Floor panel of a nursery dresser's case. Positions are from the case front and the centreline.

- Below: a glued softwood frame, 860 x 450 outside and 21 thick, with rails 70 wide. Ten 4 x 32 screws come up through it: at 255 and 365 either side, 35 and 415 back, and at 395 either side, 225 back.
- Legs stand under the frame 310 either side.
- Above: two case sides, 18 thick, centred 421 either side. Each has 8 x 30 dowels at 40 and 378, 12 mm of which enter this panel, and 5 mm screws passing up through it at 120 and 330.
- A 9.5 kg steel bar, 15 thick, lies on top. Its four 4 x 25 screws, heads sunk 2, are 100 and 300 either side, 373 back.
- Each side brings down about 600 N. The front may arch less than 3 mm.
- Painted-furniture look; heated room.
- 20,000 a year.

The sides press down 111 mm outside the legs, so this panel and the frame arch between them. I make the panel 16 mm MDF and glue it to the frame. Bonded, the two are about four times as stiff as two loose layers.

16 mm also gives every blind hole a floor: 12.5 deep for the dowels leaves 3.5, and 13 deep for the bar's screws leaves 3. The long side screws get 5.5 mm clearance holes right through.

The dowel holes stay uneven, at 40 and 378. If the panel is turned round they land at 72 and 410, so with the dowels in, the heavy bar can't end up at the front.

The panel is sawn from sheet, routed and drilled, then painted with the glue area masked. At 862 x 450 it stands 1 mm proud of each side. Both faces have their edges rounded 1.5 to hold paint.

The part in CadQuery (millimetres):

```python
"""Bottom."""

import cadquery as cq

WIDTH = 860
PANEL = 18
BOTTOM_T = 16
DEPTH = 450
PROUD = 1  # of top and bottom beyond the sides
EASE, CORNER_R = 1.5, 2
SIDE_X = (WIDTH - PANEL) / 2
GRID, JOINT_SET, CONNECTOR_SET = 32, 72, 120  # system holes; cams and connector screws from the corners
CONNECTOR_YS = (CONNECTOR_SET, DEPTH - CONNECTOR_SET)
DOWEL_YS = (JOINT_SET - GRID, DEPTH - JOINT_SET + GRID)
BOTTOM_DOWEL_YS = (DOWEL_YS[0], DOWEL_YS[1] - GRID)  # uneven, so that the base fits only with its counterweight at the rear
BACK_T = 25
BACK_Y = DEPTH - BACK_T
WEIGHT_W = 100
WEIGHT_T = 15
WEIGHT_SUNK = 2
WEIGHT_Y, WEIGHT_XS = BACK_Y - WEIGHT_W / 2 - 2, [200 * (i - 1.5) for i in range(4)]
BASE_T = 21
LEG_X = 310
RAIL_W, LEG_SCREW = 70, 55  # glued under the bottom, with a screw on each side of every leg
BASE_SCREW_XS = [x + dx for x in (-LEG_X, LEG_X) for dx in (-LEG_SCREW, LEG_SCREW)]
END_RAIL_X = (WIDTH - RAIL_W) / 2
RAIL_YS = (RAIL_W / 2, DEPTH - RAIL_W / 2)
DOWEL_D = 8
DOWEL_IN = 12
SCREW_L = 32
WEIGHT_SCREW_L = 25
PILOT = {3.5: 2.5, 4: 2.8, 4.2: 3, 5: 3.5, 8: 6}  # by the screw's diameter
CLEAR = {3.5: 4, 4: 4.5, 4.2: 5, 5: 5.5}
DOWEL_FACE = DOWEL_IN + 0.5
HANDS = (-1, 1)
BASE_SCREWS = [(x, y) for y in RAIL_YS for x in BASE_SCREW_XS] + [(h * END_RAIL_X, DEPTH / 2) for h in HANDS]
CONNECTORS = [(h * SIDE_X, y) for h in HANDS for y in CONNECTOR_YS]

underside = cq.Workplane("XY")
upper_side = cq.Workplane("XY", origin=(0, 0, BOTTOM_T))

bottom = (
    cq.Workplane("XY")
    .box(WIDTH + 2 * PROUD, DEPTH, BOTTOM_T, centered=(True, False, False))
    .edges("|Z")
    .fillet(CORNER_R)
    .faces("|Z")
    .edges()
    .fillet(EASE)
)

bottom = (
    bottom.copyWorkplane(underside)
    .pushPoints(CONNECTORS)
    .circle(CLEAR[5] / 2)
    .cutBlind(BOTTOM_T)
    .copyWorkplane(underside)
    .pushPoints(BASE_SCREWS)
    .circle(PILOT[4] / 2)
    .cutBlind(SCREW_L - BASE_T + 1)
)

bottom = (
    bottom.copyWorkplane(upper_side)
    .pushPoints([(h * SIDE_X, y) for h in HANDS for y in BOTTOM_DOWEL_YS])
    .circle(DOWEL_D / 2)
    .cutBlind(-DOWEL_FACE)
    .copyWorkplane(upper_side)
    .pushPoints([(x, WEIGHT_Y) for x in WEIGHT_XS])
    .circle(PILOT[4] / 2)
    .cutBlind(-(WEIGHT_SCREW_L + WEIGHT_SUNK - WEIGHT_T + 1))
)

result = bottom
```
